As a robot turns on its base, a loop of cables rolls along the inside of a cast drum. The painted casting would wear the cables, so its wall needs a smooth lining.
- Drum: 155 mm bore, 114 mm from floor to rim, with a 3 mm radius where wall meets floor.
- Opposite the front, an opening 90 mm wide leads into the connector box. It runs from 1 to 90 mm above the floor and must stay free.
- A turning plate passes 1 mm above the rim, 115 mm above the floor. Its own lining, 1 mm thick and 149 mm across, is level with the rim.
- A pipe, 110 mm across, stands in the middle. At least 21 mm must remain between it and the lining.
- The channel is greased.
- The lining goes in from above before the turret is fitted, and is bonded to the wall.
- One per robot, 600 a year.

The gap between pipe and drum is 22.5 mm and 21 mm must remain, so the lining can be 1.5 mm thick at most. I use 1 mm PET sheet, which is smooth and leaves 21.5 mm. It is laser cut flat and rolled hot over a form, so it keeps its curve and the bond doesn't have to hold it bent.

The strip is 109 mm high and starts 3 mm above the floor, clear of the corner radius. Its top edge ends 3 mm below the turning plate.

A door 76° wide and 88 mm high is cut at the rear. It clears the 90 mm opening on both sides and 1 mm above it. Over the door a 21 mm band runs on, so the liner stays one nearly closed ring. The ring covers 358°. The remaining slit of nearly 3 mm lies above the door and lets the liner close slightly as it goes in.

The model, in build123d:

```python
"""Drum liner. z = 0 is its lower edge, 3 mm above the drum's floor, and the door faces -X."""

import math
from build123d import *

DRUM_BORE_R = 77.5
LINER_T = 1
DRUM_LINER_H = 109
DRUM_LINER_ANGLE = 358
DRUM_LINER_DOOR = (76, 88)


def contour(circles, inset=0.0):
    """The face inside a band laid anticlockwise round circles (x, y, r)."""
    rounds = [(Vector(x, y), r - inset) for x, y, r in circles]
    pairs = list(zip(rounds, rounds[1:] + rounds[:1]))
    normals, edges = [], []
    for (a, ra), (b, rb) in pairs:
        along, lean = (b - a).normalized(), (ra - rb) / (b - a).length
        normals.append(along * lean + Vector(along.Y, -along.X) * math.sqrt(1 - lean**2))
    for k, ((a, ra), (b, rb)) in enumerate(pairs):
        come, go = normals[k - 1], normals[k]
        if ra:
            edges.append(Edge.make_tangent_arc(a + come * ra, Vector(-come.Y, come.X), a + go * ra))
        edges.append(Edge.make_line(a + go * ra, b + go * rb))
    return Face(Wire(edges))


def rounded(corners):
    """A polygon through corners (x, y, radius), anticlockwise."""
    points, circles = [Vector(x, y) for x, y, _ in corners], []
    for k, (_, _, r) in enumerate(corners):
        a, b = (points[k - 1] - points[k]).normalized(), (points[(k + 1) % len(points)] - points[k]).normalized()
        sine = b.cross(a).Z
        centre = points[k] + (a + b) * (r / abs(sine) if r else 0)
        circles.append((centre.X, centre.Y, math.copysign(r, sine)))
    return contour(circles)


def oblong(x0, x1, y0, y1, r):
    return rounded([(x0, y0, r), (x1, y0, r), (x1, y1, r), (x0, y1, r)])


door, sill = DRUM_LINER_DOOR
with BuildPart() as part:
    for angle, z in ((360 - door, 0), (DRUM_LINER_ANGLE, sill)):
        revolve(Plane.XZ.rotated((0, 0, -angle / 2)) * oblong(DRUM_BORE_R - LINER_T, DRUM_BORE_R, z, DRUM_LINER_H, 0), Axis.Z, angle)

result = part.part
```
